- Closes an oil filter bowl and lifts the filter out when unscrewed. Datum: z = 0 on the bowl's rim, up positive.
- Neck: smooth 80 mm bore to z = -13, with a 30° lead-in over the first 2.5 mm; then a thread of 3 mm pitch, 75.6 and 78.6 mm across, its groove 1.7 wide; free down to z = -29. Rim land: 82.9 to 87 mm across.
- Inside: a cartridge up to 65 mm across reaches z = 38. Its nylon (PA6-GF30) support tube ends at z = 44.5 in a ring 27.6 to 33 mm across, with a 2 mm high wedge tongue, and joins the cap for good.
- Wrench: 74 mm cup, 14 flats, 25 Nm.
- Oil: 6 bar, 10 at proof (5 kN upward); -40 to 150 °C.
- Room round the flange: 90 mm across.
- 100,000 a year.

PA6-GF30 matches the tube, so the two can be spin welded; a collar under the dome has a wedge groove for the tongue. Injection moulding forms the thread with split jaws.

25 Nm gives roughly 1.5 kN of clamp, less than the 3 kN at 6 bar, so the flange can't be the seal. It is an 85 mm stop, and a 72 x 3.5 O-ring seals radially at z = -7.5: the 74.4 mm groove leaves 2.8 mm, a 19% squeeze once the cord is stretched. The jaws part across that groove, so flash there must be kept down.

Four turns of thread ridge, 1.5 mm thick at the root, carry the proof load at about 5,000 / (3.14 x 75 x 1.5 x 4) = 3.5 MPa in shear.

The wall is about 3 mm. The top is a 5 mm dome, because a flat lid would bend at about 35 MPa. The flats taper from 74.4 to 73.6 mm for draft, so a cup of exactly 74 mm grips their upper half.

The part in FreeCAD (millimetres):

```python
"""Cap."""

import math
import FreeCAD as App
import Part
from FreeCAD import Vector

SEAL_BORE = 80
SEAL_BORE_L = 13
THREAD_D, THREAD_MINOR, THREAD_PITCH, THREAD_GROOVE, NECK_DEPTH = 78.6, 75.6, 3, 1.7, 29
THREAD_TURNS = [k + 0.45 for k in range(6)]  # where each turn of the neck's groove starts, in pitches
CAP_FLATS, CAP_AF, CAP_FLANGE_D, CAP_FLANGE_T, FLATS_TOP, CAP_TOP = 14, 74, 85, 4.5, 42, 52  # for the 74 mm, 14-flat cup wrench
CAP_CROWN = 9.5  # radius of the dome's flat middle
CAP_RECESS, CAP_DOME_T, CAP_KNUCKLE_Z = 0.6, 5, 36  # inside, the dome starts at this z
CAP_SKIRT, CAP_BORE, CAP_PLAY = 27, 69.6, 0.3
CAP_GROOVE = 74.4
CAP_GROOVE_W = 4.7
CAP_RING_Z = -7.5
TUBE_TOP = 44.5
WELD_D = 33
WELD_BORE = 27.6
TONGUE = 2


def slope(degrees):
    return math.tan(math.radians(degrees))


def polyline(*points):
    """A wire in the XZ plane through (radius, z) points."""
    return Part.makePolygon([Vector(r, 0, z) for r, z in points])


def revolved(wire):
    return Part.Face(wire).revolve(Vector(0, 0, 0), Vector(0, 0, 1), 360)


def turned(*points):
    """A body of revolution about z from (radius, z) points."""
    return revolved(polyline(*points, points[0]))


def dome_arc(radius, foot, top):
    """A quarter of an ellipse, from (radius, foot) up to the edge of the dome's flat middle."""
    ellipse = Part.Ellipse(Vector(radius, 0, foot), Vector(CAP_CROWN, 0, top), Vector(CAP_CROWN, 0, foot))
    return ellipse.toShape(0, math.pi / 2)


def helical(section, radius, turns):
    """Turns of the cap thread, from the bottom of the neck up; section: (radius, z) points about one turn's middle."""
    helix = Part.Wire(Part.makeHelix(THREAD_PITCH, THREAD_PITCH, radius))
    turn = helix.makePipeShell([polyline(*section, section[0])], True, True)
    return [turn.translated(Vector(0, 0, k * THREAD_PITCH - NECK_DEPTH)) for k in turns]


def weld_tongue(height=TONGUE):
    # A wedge with 15 degree flanks
    middle, foot, tip = (WELD_D + WELD_BORE) / 4, 1.1, 1.1 - height * slope(15)
    return turned((middle - foot, TUBE_TOP), (middle + foot, TUBE_TOP), (middle + tip, TUBE_TOP + height), (middle - tip, TUBE_TOP + height))


def cap_inside():
    # What the cap's core forms: the bore and the dome, less the weld collar
    r, top = CAP_BORE / 2, CAP_TOP - CAP_DOME_T
    walls = polyline((CAP_CROWN, top), (0, top), (0, -CAP_SKIRT), (r, -CAP_SKIRT), (r - 1, CAP_KNUCKLE_Z))
    room = revolved(Part.Wire([dome_arc(r - 1, CAP_KNUCKLE_Z, top)] + walls.Edges))
    collar = turned((WELD_BORE / 2 - 1.3, top), (WELD_BORE / 2 - 1, TUBE_TOP), (WELD_D / 2 + 1, TUBE_TOP), (WELD_D / 2 + 1.3, top))
    return room.cut(collar).fuse(weld_tongue(height=TONGUE + 0.3))


def flats_ring(apothem, z):
    """The closed ring of the wrench flats' corners at height z."""
    radius = apothem / math.cos(math.pi / CAP_FLATS)
    angles = [math.radians(6) + 2 * math.pi * k / CAP_FLATS for k in range(CAP_FLATS)]
    corners = [Vector(radius * math.cos(a), radius * math.sin(a), z) for a in angles]
    return corners + corners[:1]


def cap_outside():
    land, root, crest = SEAL_BORE / 2 - CAP_PLAY, THREAD_MINOR / 2 - CAP_PLAY, THREAD_D / 2 - CAP_PLAY
    groove = CAP_RING_Z + CAP_GROOVE_W / 2, CAP_RING_Z - CAP_GROOVE_W / 2
    dome, shoulder = CAP_AF / 2 - 0.7, 0.5 - SEAL_BORE_L
    cap = turned((0, -CAP_SKIRT), (root - 0.5, -CAP_SKIRT), (root, 0.8 - CAP_SKIRT), (root, shoulder), (land, shoulder + 0.1), (land, groove[1]),
                 (CAP_GROOVE / 2, groove[1]), (CAP_GROOVE / 2, groove[0]), (land, groove[0]), (land, 0), (0, 0))
    # the ridge lies against the outer flank of the neck's groove, as the cap is drawn tight
    flank = THREAD_GROOVE / 2 - 0.03
    for turn in helical([(root - 0.5, flank - 1.6), (crest, flank - 1.25), (crest, flank - 0.04), (root - 0.5, flank)], crest, THREAD_TURNS[1:-1]):
        cap = cap.fuse(turn)

    flange = Part.makeCone(CAP_FLANGE_D / 2, CAP_FLANGE_D / 2 - CAP_FLANGE_T * slope(2), CAP_FLANGE_T)
    flange = flange.makeFillet(1.5, [e for e in flange.Edges if e.CenterOfMass.z > CAP_FLANGE_T - 0.01])

    apothem = (CAP_AF + 0.4) / 2
    low = flats_ring(apothem, CAP_FLANGE_T)
    high = flats_ring(apothem - (FLATS_TOP - CAP_FLANGE_T) * slope(0.6), FLATS_TOP)
    faces = [Part.Face(Part.makePolygon(ring)) for ring in (low, high)]
    for k in range(CAP_FLATS):
        faces.append(Part.Face(Part.makePolygon([low[k], low[k + 1], high[k + 1], high[k], low[k]])))
    flats = Part.Solid(Part.Shell(faces))

    # the recess in the crown has 4 mm radii between its floor and its sloping sides
    floor, outer, inner = CAP_TOP - CAP_RECESS, CAP_CROWN - 1.2, 3.7
    side = math.atan2(CAP_RECESS, 1.2)
    setback = 4 * math.tan(side / 2)
    run, rise = setback * math.cos(side), setback * math.sin(side)
    mid_run, mid_rise = 4 * math.sin(side / 2), 4 - 4 * math.cos(side / 2)
    outer_arc = Part.Arc(
        Vector(outer + run, 0, floor + rise),
        Vector(outer - setback + mid_run, 0, floor + mid_rise),
        Vector(outer - setback, 0, floor),
    )
    inner_arc = Part.Arc(
        Vector(inner + setback, 0, floor),
        Vector(inner + setback - mid_run, 0, floor + mid_rise),
        Vector(inner - run, 0, floor + rise),
    )
    edges = [dome_arc(dome, FLATS_TOP, CAP_TOP)]
    edges += polyline((CAP_CROWN, CAP_TOP), (outer + run, floor + rise)).Edges
    edges.append(outer_arc.toShape())
    edges += polyline((outer - setback, floor), (inner + setback, floor)).Edges
    edges.append(inner_arc.toShape())
    edges += polyline((inner - run, floor + rise), (2.5, CAP_TOP), (0, CAP_TOP), (0, FLATS_TOP), (dome, FLATS_TOP)).Edges
    crown = revolved(Part.Wire(edges))
    return cap.fuse(flange).fuse(flats).fuse(crown)


result = cap_outside().cut(cap_inside())
Part.show(result)
```
